- Keeps the inner rings of two ball bearings apart on a fixed shaft, in the neck pivot of a moving exhibit.
- Shaft: 12 mm, ground.
- Bearing inner rings: 12 mm bore, 15.8 mm outside. Their facing sides must stand 59.82 mm apart.
- Around it: a housing with a 15.5 mm bore, which swings while the rings stand still.
- Load: M6 screws in the shaft's ends clamp the whole stack. Allow 5 kN along the axis.
- It must go in before the shaft does, and still let the shaft pass.
- Two a year; indoor use.

This is a plain tube whose length does the work: 59.82 mm, the distance between the rings. I turn it from 6061 bar, drilled and parted.

The outside is 15 mm. That stays inside the 15.8 mm ring, so the tube never touches a seal or an outer ring. It also leaves 0.25 mm all round in the housing. The housing's bore therefore holds the spacer nearly central before the shaft arrives, and the shaft finds its way through the 12.1 mm bore.

Edges are broken by 0.3 mm, which leaves about 36 mm² of end face. At 5 kN that is 138 MPa, below the yield of 6061-T6, so steel is not needed.

The part in OpenSCAD (millimetres):

```openscad
// Neck spacer.

$fn = 96;

PLATE = 3.04;
SMALL_EDGE = 0.3;
NECK_HALF = 39;
NECK_BEARING = [12, 24, 15.8];
SEAT_DEPTH = 6.05;
SPACER_WALL = 1.5;
NECK_IN = NECK_HALF - PLATE;
BEARING_IN = NECK_IN - SEAT_DEPTH;

function spacer_d(bearing) = bearing[0] + 2 * SPACER_WALL;

module sleeve(bore, outside, length) {
    r = bore / 2;
    R = outside / 2;
    c = SMALL_EDGE;
    rotate_extrude()
        polygon([
            [r + c, -length], [R - c, -length],
            [R, c - length], [R, -c],
            [R - c, 0], [r + c, 0],
            [r, -c], [r, c - length]
        ]);
}

sleeve(12.1, spacer_d(NECK_BEARING), 2 * BEARING_IN);
```
